Under each spinning blade disc of a robotic mower, a free-turning plate slides over the turf and keeps the blade disc off it. It fastens to the underside of a 44 mm bearing carrier, 5 mm below the blades, by three M4 threads on a 34 mm circle; a 12 mm washer and a 7 mm screw head stand in the middle, reach 5 mm below the carrier and turn separately. A domed cap, 60 mm across and held under the plate by the same three screws, covers them. The carrier's 22 mm bearing ends flush with its underside, and the plate must keep it in. The blade disc above is 200 mm across, and its blades reach 233 mm. Their three slotted screws, with 11 mm heads on a 172 mm circle, must be reachable from below with everything in place. If the mower grounds on a hump, 125 N may press on the rim. Wet grass, grit and fertiliser surround it. 1,600 are wanted every year.

A flat plate does the whole job, so it is laser-cut from 3 mm 5052 aluminium, which stands wet grass without paint.

The 200 mm diameter covers the blade disc and leaves about 16 mm of each blade free to cut. A 19 mm centre hole clears the washer and screw that turn separately and leaves a 1.5 mm edge under the bearing's outer ring, and three 4.5 mm holes take the M4 screws.

Two 14 mm holes lie on the blade screws' 172 mm circle. Since the plate turns freely, a hole can be brought under each screw by hand, and two opposite holes keep it balanced.

With 125 N at the rim, the lever to the carrier's edge is 78 mm. Averaged over the 195 mm chord there, the stress is 9,750 / 293 = 33 MPa. But only the 44 mm carrier holds the plate, and the bending crowds toward it: over that width the stress is 9,750 / 66 = 148 MPa, and the alloy yields at about 193. A 2.5 mm plate would reach 9,750 / 45.8 = 213 MPa and could stay bent after grounding on a hump.

CAD program (build123d, mm):

```python
"""Skid disc."""

import math
from functools import cache
from build123d import *

def polar(radius, degrees):
    return radius * math.cos(math.radians(degrees)), radius * math.sin(math.radians(degrees))


def outline(points):
    """A flat face through corners (u, v) or (u, v, radius)."""
    face = Face(Wire.make_polygon([p[:2] for p in points]))
    for u, v, *radius in points:
        if radius and radius[0]:
            face = face.fillet_2d(radius[0], [min(face.vertices(), key=lambda c: math.hypot(c.X - u, c.Y - v))])
    return face if face.normal_at().Z > 0 else -face


def spun(points):
    """A half section (radius, z), turned about z."""
    return Solid.revolve(Plane.XZ * outline(points), 360, Axis.Z)


def sleeve(outer, inner, z0, z1):
    return spun([(inner / 2, z0), (outer / 2, z0), (outer / 2, z1), (inner / 2, z1)])


def circle_of(count, diameter, first=0):
    return [polar(diameter / 2, first + 360 / count * k) for k in range(count)]


def holes(d, points, z0, z1, plane=Plane.XY):
    """Cuts round holes in the piece being built, from z0 to z1 along the plane's normal."""
    add([plane * Solid.make_cylinder(d / 2, z1 - z0, Plane((u, v, z0))) for u, v in points], mode=Mode.SUBTRACT)


CLEAR = {3: 3.4, 4: 4.5, 5: 5.5, 6: 6.6, 8: 9}
BLADE_PIVOT_R = 86
DISC_R = 100
SKID_T = 3
SKID_ACCESS = 14
SKID_HOLES = circle_of(3, 34, 30)


@cache
def make_skid_disc():
    """Freewheels under the blades; turned by hand, its holes let a driver reach each blade screw."""
    with BuildPart() as part:
        add(sleeve(2 * DISC_R, 19, 0, SKID_T))
        holes(SKID_ACCESS, circle_of(2, 2 * BLADE_PIVOT_R, 90), 0, SKID_T)
        holes(CLEAR[4], SKID_HOLES, 0, SKID_T)
    return part.part


result = make_skid_disc()
```
